Two ultrasonic sensors look down ahead of a washing robot's brush and warn of the panel's edge. Each needs a bracket on the front of the brush hood; that makes 600 a year.

The datum is the sensor lead's 7 mm hole in the hood's flat front, a 2 mm sheet. The hood has 4.5 mm holes 8.5 mm to either side, reached from inside. A rubber grommet closes the lead's hole round the 3 mm lead, and reaches 6 mm into the bracket, in a hole of the same 7 mm. A skirt's clamp strip runs along the hood, its top edge 34 mm below the datum.

The sensor is an upright cylinder, 32 mm in diameter, with its axis 45 mm ahead of the hood. It reaches from 21 mm below to 63 mm above the datum, and widens to 35 mm from 49 mm up. Its back has an M4 thread 27 mm up and a socket level with the datum. The lead's plug is 10 mm across; its body lies 13 to 27 mm ahead of the hood.

The sensor weighs 90 g. It must come off for replacement without opening the hood, and spray must not reach the lead.

If the bracket holds the plug as well as the sensor, a new sensor is simply pushed on and fixed with one screw. That makes it a solid piece: milled from 6061-T6 bar, 26 mm wide, and anodised against the wet.

The front is a saddle of 16 mm radius that fits the cylinder and keeps it upright. Above the arm a tab rises behind the sensor, 6 mm thick at its middle, with a 4.5 mm hole for the M4 screw. Its top is rounded and ends 15 mm below the wider head.

The lead runs from the hood through a 7 mm hole in the arm, so no spray reaches it. The hole opens to 10 mm for the plug, and an M4 set screw from above keeps the plug from being pulled out with the sensor.

Two M4 threads, 10 mm deep, take screws from inside the hood, where a sensor change never disturbs them. Ahead of the foot's 12 mm, the arm's underside is cut back by 7 mm.

The part in build123d (millimetres):

```python
"""Sensor bracket."""

from functools import cache
from build123d import *

AHEAD = (1, 0, 0)
BACK = (-1, 0, 0)
LEFT = (0, 1, 0)
UNDER = (Align.CENTER, Align.CENTER, Align.MAX)
COARSE = {3: 0.5, 4: 0.7, 5: 0.8, 6: 1.0, 8: 1.25}
CLEAR = {3: 3.4, 4: 4.5, 5: 5.5, 6: 6.6, 8: 9}
HOOD_FRONT = 96
SENSOR_AT = (141, 335)
SENSOR_D = 32
SENSOR_SCREW_Z, SENSOR_FOOT_Z, SENSOR_FOOT_SCREWS, SENSOR_LEAD_HOLE = 64, 37, (-8.5, 8.5), 7
SENSOR_BRACKET = (26, 23, 56, 71, 23)  # width, underside, top of arm, top of tab, reach to the tab
SENSOR_EAR, SENSOR_RELIEF, SENSOR_PLUG_SCREW = 10, (12, 30), 18  # radius of the tab's top; foot and underside of the arm; the set screw's place on it
SENSOR_PLUG = (10, 13, 27)


def outline(points, plane=Plane.XY):
    """A closed sketch through (u, v) corners; a third number rounds that corner."""
    with BuildSketch(plane) as sketch:
        Polygon(*[p[:2] for p in points], align=None)
        for p in points:
            if len(p) > 2:
                fillet(sketch.vertices().sort_by_distance((p[0], p[1], 0))[0], p[2])
    return sketch.sketch


def facing(at, way, x=None):
    """A place at a point whose z axis looks that way."""
    z = Vector(way).normalized()
    x = Vector(x or (LEFT if abs(z.X) > 0.9 else AHEAD))
    return Location(Plane(origin=at, z_dir=z, x_dir=x - z * x.dot(z)))


def block(x0, y0, z0, x1, y1, z1, mode=Mode.ADD):
    """A box between two corners."""
    with Locations(((x0 + x1) / 2, (y0 + y1) / 2, (z0 + z1) / 2)):
        Box(abs(x1 - x0), abs(y1 - y0), abs(z1 - z0), mode=mode)


def holes(d, depth, *places):
    """Holes that go down from the places."""
    with Locations(*places):
        Cylinder(d / 2, depth, align=UNDER, mode=Mode.SUBTRACT)


def pilot_depth(d, depth):
    """How deep the tap drill goes for a blind thread."""
    return depth + round(3 * COARSE[d])


def tapped(d, depth, *places):
    """Blind threads with their tap drill."""
    holes(d, depth, *places)
    holes(d - COARSE[d], pilot_depth(d, depth), *places)


def sensor_plan(start):
    """The bracket from above, from x = start to its saddle."""
    width, reach = SENSOR_BRACKET[0], SENSOR_AT[0] - HOOD_FRONT
    with BuildSketch() as plan:
        with Locations((start, 0)):
            Rectangle(reach - 11 - start, width, align=(Align.MIN, Align.CENTER))
        with Locations((reach, 0)):
            Circle(SENSOR_D / 2, mode=Mode.SUBTRACT)
    return plan.sketch


SENSOR_REACH = SENSOR_AT[0] - SENSOR_D / 2 - HOOD_FRONT
SENSOR_PLUG_SEAT = facing((SENSOR_REACH + 1, 0, SENSOR_FOOT_Z), AHEAD)
SENSOR_PLUG_TAP = Pos(SENSOR_PLUG_SCREW, 0, SENSOR_BRACKET[2])
SENSOR_PLUG_SEAT_DEPTH, SENSOR_PLUG_TAP_DEPTH = SENSOR_REACH + 1 - SENSOR_PLUG[1], SENSOR_BRACKET[2] - SENSOR_FOOT_Z - 3


@cache
def make_sensor_bracket():
    """x = 0 is the hood's front; the datum, the middle of the lead's hole, is at y = 0, z = 37. The sensor is pushed onto the plug in the saddle, and one screw holds it there."""
    width, low, arm, top, tab = SENSOR_BRACKET
    with BuildPart() as bracket:
        extrude(Pos(0, 0, low) * sensor_plan(0), arm - low)
        extrude(Pos(0, 0, arm) * sensor_plan(tab), top - arm)
        extrude(outline([(-width / 2, low), (width / 2, low), (width / 2, top, SENSOR_EAR), (-width / 2, top, SENSOR_EAR)], Plane.YZ), 2 * SENSOR_REACH, dir=AHEAD, mode=Mode.INTERSECT)
        block(SENSOR_RELIEF[0], -width, low, 2 * SENSOR_REACH, width, SENSOR_RELIEF[1], Mode.SUBTRACT)
        holes(CLEAR[4], 12, facing((tab, 0, SENSOR_SCREW_Z), BACK))
        holes(SENSOR_LEAD_HOLE, SENSOR_REACH, facing((0, 0, SENSOR_FOOT_Z), BACK))
        holes(SENSOR_PLUG[0], SENSOR_PLUG_SEAT_DEPTH, SENSOR_PLUG_SEAT)
        with Locations(SENSOR_PLUG_SEAT * Pos(0, 0, -SENSOR_PLUG_SEAT_DEPTH)):
            Cone(0, SENSOR_PLUG[0] / 2, 3, align=UNDER, mode=Mode.SUBTRACT)  # the drill's point
        holes(4, SENSOR_PLUG_TAP_DEPTH, SENSOR_PLUG_TAP)
        tapped(4, 10, *[facing((0, y, SENSOR_FOOT_Z), BACK) for y in SENSOR_FOOT_SCREWS])
    return bracket.part


result = make_sensor_bracket()
```
